Lifting and bending a robot's limbs is done by servos that each turn a screw in a nut. The screw stands on the servo's plastic disc, which is 40 mm across and 5 mm thick, has an 8 mm recess 3 mm deep, and takes four 2.9 x 6.5 mm screws on a 34 mm circle; their tips must not come through, because a bearing lies behind. Measured from the disc's face, a thrust bearing of 20 x 35 x 4 mm starts at 4.5 mm. The nut has a right-hand thread of 8 mm lead, 18.5 mm over its grooves and 13.5 mm inside, 16 mm long. Its mouth moves between 9.3 and 62 mm, and the nut is closed 68 mm beyond its mouth. The screw must run dry and hold 1,300 N of pull without power. Make 200 a year.

To hold without power, the thread's slope has to stay under its friction angle. With 18 mm outside, 13 mm at the root and a lead of 8 mm, the slope is about 9 degrees, and dry nylon on nylon should have about 14. That is to be checked on worn parts.

The pull stresses the 13 mm core with 1,300 / 133 = 10 MPa. At the longest reach about 1.3 turns still bear, which shears the thread's root with 6 MPa.

The screw is 76 mm long. At the shortest reach its tip then stops 1.3 mm before the nut's closed end. The tip is chamfered to below the root, so the thread doesn't end in a feather edge.

A 4.5 mm flange carries the bearing, with a 19.8 mm collar to centre it. The fixing screws' heads are sunk to a 1.9 mm land, in pockets open to the rim, so they clear the bearing above, and the tips end 4.6 mm deep in the 5 mm disc. Pointed screws of this size may be up to 0.8 mm too long, though, and the longest would come through by 0.4 mm. So flat-ended ones are fitted, which are never over 6.5 mm. That leaves 0.4 mm under the tips, enough for a printed land that comes out 0.2 mm thin. A pilot of 7.8 mm centres the piece. Powder printing makes thread and flange in one.

The model, in build123d:

```python
"""Piston screw."""

import math
from functools import cache
from build123d import *

ADD = Mode.ADD
CUT = Mode.SUBTRACT
Z = Vector(0, 0, 1)
LEAD_IN = 0.5
PUSH = 0.2
STUBBY = (2.9, 6.5)
SHORT = (2.9, 9.5)
WELL_D = 7  # round the head of a 2.9 screw
THRUST_BEARING = (20, 35, 4)  # needle cage AXK 2035 between two washers AS 2035: bore, outside, height
DISC_D = 40
DISC_PCD = 34
DISC_PILOT, DISC_GRIP = (7.8, 2), 1.9  # what stands in the disc's recess; what lies under the heads of its short screws
SCREW_D = 18
SCREW_ROOT = 13
SCREW_LEAD = 8
SCREW_L = 76


def across(axis, at):
    """The sketch plane square to an axis. Its coordinates are (y, z) for x, (x, z) for y and (x, y) for z."""
    return {"x": Plane.YZ.offset(at), "y": Plane.XZ.offset(-at), "z": Plane.XY.offset(at)}[axis]


def push(sketch, axis, start, end, mode):
    extrude(sketch.sketch, amount=(start - end) if axis == "y" else (end - start), dir=across(axis, 0).z_dir, mode=mode)


def link(axis, a, b, width, start, end, mode=ADD):
    """A bar or slot with round ends about a and b."""
    with BuildSketch(across(axis, start)) as sketch:
        with Locations(((a[0] + b[0]) / 2, (a[1] + b[1]) / 2)):
            SlotCenterToCenter(math.dist(a, b), width, rotation=math.degrees(math.atan2(b[1] - a[1], b[0] - a[0])))
    push(sketch, axis, start, end, mode)


def turned(profile, at=Location(), mode=ADD):
    """A profile of (radius, z) revolved about the z axis of at."""
    with BuildPart(mode=Mode.PRIVATE) as round_body:
        with BuildSketch(Plane.XZ):
            Polygon(*profile, align=None)
        revolve(axis=Axis.Z)
    add(round_body.part.moved(at), mode=mode)


def polar(r, angle, about=(0, 0)):
    return about[0] + r * math.cos(math.radians(angle)), about[1] + r * math.sin(math.radians(angle))


def circle_of(r, count, first=0):
    return [polar(r, first + 360 * k / count) for k in range(count)]


def facing(point, way):
    """A place at point whose z axis looks along way."""
    return Plane(point, z_dir=way).location


@cache
def threaded_bar(d, root, lead, crest, foot, z0, z1):
    """A right-hand trapezoidal thread, crest and foot wide at tip and root. Its groove crosses +x at z = 0."""
    top, floor = (lead - crest) / 2, (lead - foot) / 2
    over = top + (top - floor) * 0.4 / (d - root)
    section = Face(Wire.make_polygon([(root / 2, 0, -floor), (d / 2 + 0.2, 0, -over), (d / 2 + 0.2, 0, over), (root / 2, 0, floor)]))
    groove = Solid.sweep(section, Wire([Edge.make_helix(lead, lead / 2, d / 2)]), is_frenet=True)
    with BuildPart() as bar:
        with Locations(Pos(0, 0, (z0 + z1) / 2) * Rot(0, 0, 50)):
            Cylinder(d / 2, z1 - z0)
        for k in range(math.floor(2 * z0 / lead) - 1, math.ceil(2 * z1 / lead) + 1):
            add(Pos(0, 0, k * lead / 2) * Rot(0, 0, 180 * k) * groove, mode=CUT)
    return bar.part


def pattern(size, way, points):
    return [(size, Vector(p), way) for p in points]


def clearances(screws, sunk=0):
    """Clearance holes, and counterbores as deep as sunk over the heads."""
    for (d, length), point, way in screws:
        head = [(d + 0.6, 0), (d + 0.6, sunk), (0, sunk)] if sunk else [(0, 1)]
        turned([(0, -length), (d / 2 + 0.2, -length), (d / 2 + 0.2, 0 if sunk else 1), *head], facing(point, way), CUT)


DISC_SCREWS = pattern(SHORT, Z, [(x, y, 4.5) for x, y in circle_of(DISC_PCD / 2, 4)])
SUNK_DISC_SCREWS = pattern(STUBBY, Z, [(x, y, DISC_GRIP) for x, y in circle_of(DISC_PCD / 2, 4)])  # heads and tips stay clear of the thrust bearings


def disc_flange(screws=DISC_SCREWS, thickness=4.5):
    """The flange that sits on a giant servo's disc, with a pilot in the disc's recess."""
    r, depth = DISC_PILOT[0] / 2, DISC_PILOT[1]
    turned([(0, -depth), (r - LEAD_IN, -depth), (r, LEAD_IN - depth), (r, 0), (DISC_D / 2, 0), (DISC_D / 2, thickness), (0, thickness)])
    clearances(screws)


r, tip = (THRUST_BEARING[0] - PUSH) / 2, SCREW_ROOT / 2 - PUSH
with BuildPart() as screw:
    disc_flange(SUNK_DISC_SCREWS)
    for _, p, _ in SUNK_DISC_SCREWS:  # the heads' pockets open to the rim
        link("z", (p.X, p.Y), (2 * p.X, 2 * p.Y), WELL_D, p.Z, p.Z + 3, CUT)
    turned([(0, 4), (r, 4), (r, 7.8), (r - LEAD_IN, 8.3), (0, 8.3)])
    add(threaded_bar(SCREW_D, SCREW_ROOT, SCREW_LEAD, 3, 4.4, 3, SCREW_L))
    turned([(tip, 0), (r, tip - r), (r, 0)], Pos(0, 0, SCREW_L) * Rot(0, 0, 20), CUT)  # chamfered to under the root

result = screw.part
```
